- Hangs a pump with its motor, about 0.7 kg, from the sloping flank of a drone's plastic tank. One for each of two pumps, 8,000 a year.
- Datum: the pump's axis (x, pointing away from the pump) at the back of the motor's 4 mm flange; z up, y across.
- Motor: 54 mm body running along +x from the flange. The flange has 4.5 mm holes at y = ±26.9, z = 26.9, for M4 screws that also hold the pump together.
- Manifold: at x = -29 the pump's four M4 screws clamp it to a flange of the manifold between the two pumps. The other pump hangs from its own stay on the far side, so neither motor's overhang is left to one stay.
- Tank: two M6 threads at x = 19.5, z = 65, y = ±21. Their seats face down and outward, 26° from level.
- Load: 20 N in a 3 g landing, plus vibration at up to 150 Hz.
- Dripping chemicals and daily washing.
- The pump must come off without disturbing the tank's threads.

Two flat faces, one upright and one tilted by 26°, call for a strip with a single bend of 64°. I cut it by laser from 3 mm 5052-H32, which bends over a 3 mm inside radius without cracking, then paint it against the chemicals.

The upright leaf lies behind the motor's flange and shares the pump's two upper M4 screws, so the pump needs no feet of its own. It reaches only as far as those screws need. An arc of 28 mm radius in its lower edge clears the motor by 1 mm, and the pump can drop straight down with its motor when all four of its screws are out.

The foot lies on the tank's seats. Its holes are 7 mm for M6, which takes up the spread in a moulded plastic tank.

The strip is 68 mm wide, enough to hold both pairs of holes with material round them. The load is small: 20 N about 20 mm off the bolts is 0.4 N m, or 4 MPa in the sheet. The thickness is there for stiffness against vibration.

The model, in CadQuery:

```python
"""Pump stay. x runs across, y up and z away from the pump.
The origin lies on the face that meets the motor's flange, at the start of the bend, 51.8 mm above the pump's axis."""

from math import cos, radians, sin, tan
import cadquery as cq


def slope(angle):
    return tan(radians(angle))


def polar(radius, angle):
    return (radius * cos(radians(angle)), radius * sin(radians(angle)))


SUMP_Z = 125
KEEL_R = 90
SUMP_HALF = 30
KEEL_SLOPE = 26
INSERT_T = 3
PORT_Z, STAY_BOLTS, STAY_SEAT = 76, (-21, 21), 22  # the pumps' stays are bolted this far up the keel's flanks
PUMP_FACE = 42
PUMP_FLANGE_T = 4
PUMP_SCREWS = [polar(38, 45 + 90 * k) for k in range(4)]
PUMP_L = 25
PUMP_MOTOR_D = 54
STAY_T, STAY_W, STAY_X, STAY_BEND = 3, 68, PUMP_FACE + PUMP_L + PUMP_FLANGE_T, 90 - KEEL_SLOPE
STAY_SETBACK = 2 * STAY_T * slope(STAY_BEND / 2)
STAY_BOLT_X = SUMP_HALF + (KEEL_R + INSERT_T) * sin(radians(KEEL_SLOPE)) + STAY_SEAT * cos(radians(KEEL_SLOPE))
STAY_BOLT_Z = SUMP_Z + KEEL_R - (KEEL_R + INSERT_T) * cos(radians(KEEL_SLOPE)) + STAY_SEAT * sin(radians(KEEL_SLOPE))
STAY_Z = STAY_BOLT_Z - (STAY_BOLT_X - STAY_X) * slope(KEEL_SLOPE) - STAY_SETBACK
STAY_REACH = (STAY_BOLT_X - STAY_X) / cos(radians(KEEL_SLOPE)) - STAY_SETBACK


def stay_leaf(end, holes, d):
    """A flat leaf from the bend to y = end, with its outer corners rounded."""
    return (
        cq.Workplane("XY")
        .center(0, end / 2)
        .rect(STAY_W, abs(end))
        .extrude(STAY_T)
        .edges("|Z and " + (">Y" if end > 0 else "<Y"))
        .fillet(5)
        .cut(cq.Workplane("XY").pushPoints(holes).circle(d / 2).extrude(STAY_T))
    )


axis, (x, y) = PORT_Z - STAY_Z, PUMP_SCREWS[0]

leaf = stay_leaf(axis + y - 7, [(x, axis + y), (-x, axis + y)], 4.5).cut(
    cq.Workplane("XY").center(0, axis).circle(PUMP_MOTOR_D / 2 + 1).extrude(STAY_T)
)
bend = (
    cq.Workplane("XZ")
    .center(0, STAY_T / 2)
    .rect(STAY_W, STAY_T)
    .revolve(STAY_BEND, (0, 1.5 * STAY_T), (1, 1.5 * STAY_T))
)
foot = stay_leaf(STAY_REACH + 13, [(bolt, STAY_REACH) for bolt in STAY_BOLTS], 7).rotate(
    (0, 0, 2 * STAY_T), (1, 0, 2 * STAY_T), STAY_BEND
)

result = leaf.union(bend).union(foot)
```
